A deck trolley carries an underwater vehicle of up to 1,000 kg on four legs of 60 mm square steel tube, and this piece ties the two legs at each end of the trolley together. The legs stand 940 mm apart between centres; the piece lies level between them with its axis 250 mm above the floor, and the vehicle rests at 555 mm. Near each end a 30 mm square diagonal brace lands on its top face. When the deck heels 10 degrees, each leg takes 0.43 kN sideways, which puts about 0.24 kN m into each end of the piece. It lives in salt spray, and 12 are needed a year.

The piece has to keep two legs upright against side load, so it needs bending stiffness both ways and a flat top for the braces. Square box section gives both. I take 40 x 40 x 2 mm in S235, which welds to the steel legs without trouble.

Its section modulus is (40⁴ - 36⁴) / (6 x 40) = 3,670 mm3, so 0.24 kN m gives 65 MPa even without help from the braces. The steel yields at 235 MPa.

The 40 mm top leaves 5 mm on each side of a 30 mm brace, enough for a fillet weld. On the 60 mm leg it leaves 10 mm each side.

The length is the gap between the legs: 940 - 60 = 880 mm, with square saw cuts. There are no holes, since everything is welded on, and the weld closes both ends against the spray. It is painted together with the finished trolley.

CAD program (CadQuery, mm):

```python
"""Short stretcher."""

import cadquery as cq

LEG = 60
LEG_Y = 470
STRETCHER = 40
STRETCHER_WALL = 2
SHORT_STRETCHER_L = 2 * LEG_Y - LEG

width = STRETCHER
height = STRETCHER
wall = STRETCHER_WALL
length = SHORT_STRETCHER_L

result = (
    cq.Workplane("YZ")
    .rect(width, height)
    .rect(width - 2 * wall, height - 2 * wall)
    .extrude(length / 2, both=True)
)
```
